Upper half of a folding rotor arm for a 60 g quadcopter. One design serves all four corners, folding either way through 111°. 800,000 a year. Datum: hinge axis x = 0, table z = 0, mm.

- Hinge: a fixed 4.0 post, in a fork open from z 14.3 to 20.1 that supports the arm out to 6.2 from the axis. The fork's round room has a radius of 4.55; its stop wall lies 3.6 beside the arm's centreline.
- Motor: 7 x 16 can, axis at x 24.5, top at z 25.6, inserted from below. The propeller's 3.7 hub turns 0.6 above it.
- Lower half: meets this part at z 16. It brings a 2.2 dowel, 1.9 tall, at (11, 1.4), and at the outer end a hook 2.2 wide that reaches 5.15 from the motor's axis.
- Detent: a sprung nose, 1.8 wide and 3.7 from the hinge axis, comes down behind the open arm's root with the fork's upper half. It then works on the lower half, below z 16.
- Two 0.6 leads pass from motor to body at every fold angle.
- Folded, the next arm's motor axis stands 11.9 from this one.
- Hard landing: 12 N upward at the motor.

The leads and the motor both go in from below, so the part is an open channel with a sleeve at its end, moulded in ABS without slides.

The landing load bends it most at the fork's edge: 12 N x 18.3 mm = 220 N mm. With 1.4 mm walls the section modulus there is about 8.3 mm³, which gives 26 MPa before the lower half helps. ABS yields near 40.

Four ribs, 6.95 mm apart across the sleeve, grip the 7 mm can lightly. A lip with a 4.6 mm opening stops the can and lets the hub turn.

Round the post, a room 1.6 mm high takes the two leads one over the other. It opens toward the body over 136°, so that they can leave at any fold angle. A loop with two 1 mm legs springs over the lower half's hook. The dowel's hole is 0.6 mm deeper than the dowel, which leaves room for a gate scar on its end. Four windows show the upper part of the can.

The part in FreeCAD (millimetres):

```python
"""Arm."""

import FreeCAD as App
import Part
from FreeCAD import Vector
from math import atan2, cos, degrees, radians, sin, tan

DRAFT = 0.6
SHUT_OFF = 3.2  # lean of an opening's edge at which the mould's halves meet
PLAY = 0.1
FAR = 60  # length of a cut that runs right through
ARM_LENGTH = 24.5
ARM_SEAM = 16
ARM_EAVES = 18.2
ARM_TOP = 19.95
CREST_TOP = 20.9
ARM_HALF = 3.6
ARM_ROOF = 2.2
CREST_HALF = 1.45
CREST_FROM = 10
ROOT_R, ARM_WALL = 4.35, 1.4
POST_D = 4.0
GATE_FLAT = 3.3  # on the back of the arm's root
WIRE_ROOM_R, WIRE_ROOM_TOP, WIRE_WINDOW = 3.3, 17.6, 68  # round the post, and half the angle at which it is open
ARM_PIN_AT, ARM_PIN_D, ARM_PIN_LONG, SCAR_ROOM = (11, 1.4), 2.2, 1.9, 0.6  # the dowel's end carries the gate's scar
POD_R = 4.65
BAND_R = 4.9
BAND_TOP = 19.6
POD_TOP = 27
WINDOW_WIDE = 2.4
UPPER_SILL = 22.6
LOOP_R, LOOP_INSIDE, LOOP_HALF, LOOP_GAP, LOOP_BOTTOM = 5.8, 4.85, 2.3, 1.3, 14.8
LOOP_ROOT = 18.8
LOOP_TOP = 20.1
MOTOR_SEAT, CRUSH_R = 6.95, 0.55  # between four straight ribs, a light push fit on the motor's can; their radius
MOTOR_D = 7
MOTOR_TOP = 25.6
HUB_D = 3.6

Z = Vector(0, 0, 1)


def lean(height, angle=DRAFT):
    return height * tan(radians(angle))


def mirrored(half):
    """An outline from its right half."""
    return half + [(-x, y) for x, y in half[::-1] if x]


def face(points):
    return Part.Face(Part.makePolygon(points + points[:1]))


def block(x0, x1, y0, y1, z0, z1):
    return Part.makeBox(x1 - x0, y1 - y0, z1 - z0, Vector(x0, y0, z0))


def beyond(shape, at, normal):
    """The part of a shape on the side of a plane to which its normal points."""
    room = Part.makeBox(2 * FAR, 2 * FAR, 2 * FAR, Vector(-FAR, -FAR, 0))
    room.Placement = App.Placement(Vector(*at), App.Rotation(Z, Vector(*normal)))
    return shape.common(room)


def pin(at, d, root, tip, draft=DRAFT, seam=0):
    """A round post or hole of diameter d at its tip, drafted toward its root; its round face closes at the angle seam."""
    high = abs(tip - root)
    base = Vector(*at, min(root, tip))
    if draft:
        wide = d / 2 + lean(high, draft)
        r0, r1 = (wide, d / 2) if tip > root else (d / 2, wide)
        post = Part.makeCone(r0, r1, high, base)
    else:
        post = Part.makeCylinder(d / 2, high, base)
    return post.rotated(base, Z, seam) if seam else post


def rib(x0, x1, y0, y1, root, tip, draft=DRAFT):
    """A rib or pocket of the given plan at its tip, drafted toward its root."""
    high = abs(tip - root)
    more = lean(high, draft)
    x, y = abs(x1 - x0) / 2, abs(y1 - y0) / 2
    wedge = Part.makeWedge(-x - more, 0, -y - more, -y, -x, x + more, high, y + more, y, x)
    wedge.Placement = App.Placement(
        Vector((x0 + x1) / 2, (y0 + y1) / 2, root),
        App.Rotation(Vector(1, 0, 0), 90 if tip > root else -90),
    )
    return wedge


def turned(*profile):
    # drawn on the -x side, so that the round faces close away from the loop
    return face([Vector(-x, 0, z) for x, z in profile]).revolve(Vector(0, 0, 0), Z, 360)


def lead_in(at, d, z, way, size=0.3):
    """The chamfer at the mouth of a hole that runs from z along way."""
    return Part.makeCone(d / 2 + size, d / 2 - PLAY, size + PLAY, Vector(*at, z), Vector(0, 0, way))


POD = (ARM_LENGTH, 0)


def beam(half, start, end):
    """A length of the arm from the right half of its section."""
    return face([Vector(start, y, z) for y, z in mirrored(half)]).extrude(Vector(end - start, 0, 0))


def round_pod(shape, turns):
    """Copies of a shape, turned about the pod's axis."""
    return [shape.rotated(Vector(0, 0, 0), Z, turn).translated(Vector(*POD, 0)) for turn in turns]


def pod_windows(root, tip, inner):
    window = rib(0, 2 * POD_R, -WINDOW_WIDE / 2, WINDOW_WIDE / 2, root, tip)
    window = beyond(window, (inner, 0, tip), (abs(tip - root), 0, lean(root - tip, SHUT_OFF)))
    return round_pod(window, (0, 90, 180, 270))


def upper_windows():
    return pod_windows(POD_TOP + 1, UPPER_SILL, MOTOR_D / 2 - 0.15)


def on_pod(*profile):
    return turned(*profile).translated(Vector(*POD, 0))


def hook_room():
    """The notch in the band, which frees the loop's legs and takes the cover's hook."""
    return block(ARM_LENGTH, FAR, -LOOP_HALF - 0.3, LOOP_HALF + 0.3, LOOP_BOTTOM, LOOP_ROOT)


def loop_eye():
    eye = rib(ARM_LENGTH, FAR, -LOOP_GAP, LOOP_GAP, LOOP_TOP + 1, ARM_SEAM - 0.2)
    return eye.cut(pin(POD, 2 * POD_R + 0.12, LOOP_BOTTOM, LOOP_TOP + 2, seam=180))


def wire_room():
    """The leads pass round the hinge's post, and leave by a window that stays open to the body through the whole fold."""
    high = WIRE_ROOM_TOP - ARM_SEAM
    x, y = -2 * ROOT_R * cos(radians(WIRE_WINDOW)), 2 * ROOT_R * sin(radians(WIRE_WINDOW))
    outline = [(0, 0), (x, y), (-2 * ROOT_R, 0), (x, -y)]
    window = face([Vector(px, py, ARM_SEAM) for px, py in outline]).extrude(Vector(0, 0, high))
    way_out = block(0, ROOT_R + 1, 1.1 - WIRE_ROOM_R, WIRE_ROOM_R - 1.1, ARM_SEAM, WIRE_ROOM_TOP)
    room = Part.makeCylinder(WIRE_ROOM_R, high, Vector(0, 0, ARM_SEAM))
    return room.fuse([window, way_out]).removeSplitter()


r, dowel_boss = MOTOR_D / 2, pin(ARM_PIN_AT, ARM_PIN_D + 1.9, ARM_TOP, ARM_SEAM, seam=90)

loop = on_pod(
    (LOOP_INSIDE, LOOP_BOTTOM),
    (LOOP_R, LOOP_BOTTOM),
    (LOOP_R - 0.05, LOOP_ROOT + 0.4),
    (POD_R, LOOP_TOP),
    (r + 0.5, LOOP_TOP),
    (r + 0.5, LOOP_ROOT),
    (LOOP_INSIDE - 0.04, LOOP_ROOT),
)
loop = loop.common(rib(ARM_LENGTH, FAR, -LOOP_HALF, LOOP_HALF, LOOP_BOTTOM, LOOP_TOP))

part = pin(POD, 2 * POD_R - 0.1, BAND_TOP, POD_TOP)
part = part.makeFillet(0.7, [e for e in part.Edges if e.CenterOfMass.z > POD_TOP - 0.01])
part = part.fuse(pin(POD, 2 * BAND_R - 0.13, ARM_SEAM, BAND_TOP, 1))
arm = beam([(ARM_HALF, ARM_SEAM), (ARM_HALF, ARM_EAVES), (ARM_ROOF, ARM_TOP)], 1, ARM_LENGTH)
arm = arm.fuse(pin((0, 0), 2 * ROOT_R - 0.14, ARM_SEAM, ARM_TOP, 1))
crest = beam([(ARM_ROOF, ARM_TOP), (CREST_HALF, CREST_TOP)], CREST_FROM - 1, ARM_LENGTH)
crest = beyond(crest, (CREST_FROM, 0, CREST_TOP), (1, 0, -1))
part = part.fuse(arm).fuse(crest).removeSplitter()
part = part.cut(hook_room())
part = part.fuse(loop).removeSplitter()
part = part.cut(loop_eye())

channel = beam(
    [(ARM_HALF - ARM_WALL, ARM_SEAM), (ARM_HALF - ARM_WALL, ARM_EAVES - 0.4), (ARM_ROOF - 0.55, ARM_TOP - ARM_WALL)],
    ROOT_R + 0.7,
    ARM_LENGTH - BAND_R - 0.2,
)
part = part.cut(channel.cut(dowel_boss))
part = part.cut(rib(CREST_FROM + 4, ARM_LENGTH - BAND_R - 0.3, -0.9, 0.9, ARM_SEAM, CREST_TOP - ARM_WALL, 1))
part = part.cut(block(ARM_LENGTH - BAND_R - 1, ARM_LENGTH, -1.2, 1.2, ARM_SEAM, ARM_EAVES + 0.2))
part = part.cut(wire_room())
part = part.cut(pin(ARM_PIN_AT, ARM_PIN_D + PLAY, ARM_SEAM, ARM_SEAM + ARM_PIN_LONG + SCAR_ROOM, 0))
part = part.cut(lead_in(ARM_PIN_AT, ARM_PIN_D, ARM_SEAM, 1, 0.2))
part = part.cut(pin((0, 0), POST_D + 2.5 * PLAY, WIRE_ROOM_TOP, ARM_TOP, 0))
part = part.cut(lead_in((0, 0), POST_D + 2.5 * PLAY, WIRE_ROOM_TOP, 1))
part = beyond(part, (-GATE_FLAT, 0, WIRE_ROOM_TOP), (1, 0, -lean(1)))  # the detent's nose comes down past this flat, and the gate's scar lies sunk on it

# seat of the 716 motor, under a lip
part = part.cut(on_pod(
    (0, ARM_SEAM),
    (r + 0.3, ARM_SEAM),
    (r + 0.15, ARM_SEAM + 0.4),
    (r + 0.06, MOTOR_TOP),
    (HUB_D / 2 + 0.5, MOTOR_TOP),
    (HUB_D / 2 + 0.5, POD_TOP),
    (0, POD_TOP),
))
at = (MOTOR_SEAT / 2 + CRUSH_R, 0)
crush = pin(at, 2 * CRUSH_R, LOOP_TOP, MOTOR_TOP, 0).fuse(
    pin(at, CRUSH_R, LOOP_TOP, LOOP_TOP - 0.8, degrees(atan2(CRUSH_R / 2, 0.8)))
)
part = part.fuse(round_pod(crush, (45, 135, 225, 315))).removeSplitter()
part = part.cut(upper_windows())

result = part.removeSplitter()
Part.show(result)
```
